An upright guide rod steadies a lifting lid, and its free top must be held sideways without anything gripping it from outside, because the lid's guide block runs up past the rod's end. Taking the rod's axis as datum, a fixed shelf begins 14 mm to one side and has a slot for an M8 screw at 28 mm, with 2.5 mm of play either way; the shelf's top is 15 mm above the rod, and the block stops 7 mm below it. A 6 x 36 dowel reaches down into an 18 mm deep socket in the rod's end. The link between shelf and dowel sees about 100 N sideways, a hand's push on the raised lid, must be adjustable until the rod is parallel to the lift, and is needed 12 times a year.

What is asked for is a short bridge from the shelf to a point over the rod, with a tight hole for the dowel. I cut it by laser from 8 mm stainless 304, 50 x 24 mm, then ream and tap it.

The dowel's hole is reamed to 5.98, so the pin is pressed in and cannot drop. The M8 thread is 28 mm away, and the screw comes up through the shelf's slot. Loose, the plate slides along the slot and swings about the screw, which moves the dowel in both directions. Tightened, it holds the position that the raised lid has set.

The plate is flat underneath and lies on top of the shelf, so the block keeps its 7 mm. With the load 21 mm below the plate, the dowel bends at 100 x 21 / 21.2 = 99 MPa. The 8 mm thickness gives the screw one diameter of thread.

The part in OpenSCAD (millimetres):

```openscad
// Guide eye. Its dowel stands in the rod's end, so the block runs to the very top. It slides and swings on the shelf until the raised lid has set the rod parallel to the lift.

$fn = 96;

DOWEL_SEAT = 5.98;
GUIDE_EYE = [50, 24, 6, 14];  // length, width, corner radius, centre in x
GUIDE_EYE_T = 8;
GUIDE_EYE_SCREW = [28, 0];
eps = 0.01;

module oblong(w, h, r, u = 0, v = 0) {
    translate([u, v])
        offset(r = r)
            square([w - 2 * r, h - 2 * r], center = true);
}

module drill(d, p, depth) {
    translate([p[0], p[1], -eps])
        cylinder(d = d, h = depth + 2 * eps);
}

difference() {
    linear_extrude(height = GUIDE_EYE_T)
        oblong(GUIDE_EYE[0], GUIDE_EYE[1], GUIDE_EYE[2], GUIDE_EYE[3]);
    drill(DOWEL_SEAT, [0, 0], GUIDE_EYE_T);
    drill(8, GUIDE_EYE_SCREW, GUIDE_EYE_T);
}
```
